- Closes each end of a drone's two landing skids, keeps out mud, and lets the skid slide over grass and gravel.
- Skid: aluminium tube, 18 mm outside, 16 mm bore, cut square.
- The tube's axis is 12 mm above the ground.
- Nothing else is near the ends. The plug stays in for the skid's life.
- Loads: knocks from stones and kerbs in a drifting landing.
- Every gram costs payload.
- 240 a year.

Knocks and scraping rule out a soft cap, so the plug is turned from 6061-T6 and anodised. The head is 18 mm in diameter, flush with the tube, and 12 mm long. Its front edge is rounded with a 5 mm radius, so the skid rides over a stone instead of digging in.

A shank of 15.9 mm, also 12 mm long, is bonded into the 16 mm bore. The 0.05 mm gap a side holds the epoxy, and a small chamfer leads it in.

A solid plug would be needlessly heavy. A 13 mm bore, 20 mm deep from the shank's end, removes about 7 g from each, or 29 g from the aircraft. It leaves 4 mm of metal in the middle of the nose, 2.3 mm at its rounded edge, and a 1.45 mm wall in the shank, which the tube supports.

The part in FreeCAD (millimetres):

```python
"""Skid plug. z runs along the skid's axis and out of its end, not up from the ground; z = 0 is the tube's end face."""

import FreeCAD as App
import Part
from FreeCAD import Vector

SKID_TUBE = (18, 1)
SKID_NOSE = 5

SKID_PLUG, SKID_PLUG_BORE = (SKID_TUBE[0] - 2 * SKID_TUBE[1] - 0.1, 12, 12), (13, 20)  # shank's diameter and length, head's length

plug = Part.makeCylinder(SKID_TUBE[0] / 2, SKID_PLUG[2])
plug = plug.makeFillet(SKID_NOSE, [e for e in plug.Edges if abs(e.CenterOfMass.z - SKID_PLUG[2]) < 1e-4])
shank = Part.makeCylinder(SKID_PLUG[0] / 2, SKID_PLUG[1], Vector(0, 0, -SKID_PLUG[1]))
plug = plug.fuse(shank).removeSplitter()
plug = plug.makeChamfer(0.5, [e for e in plug.Edges if abs(e.CenterOfMass.z + SKID_PLUG[1]) < 1e-4])
plug = plug.cut(Part.makeCylinder(SKID_PLUG_BORE[0] / 2, SKID_PLUG_BORE[1], Vector(0, 0, -SKID_PLUG[1])))

result = plug
Part.show(result)
```
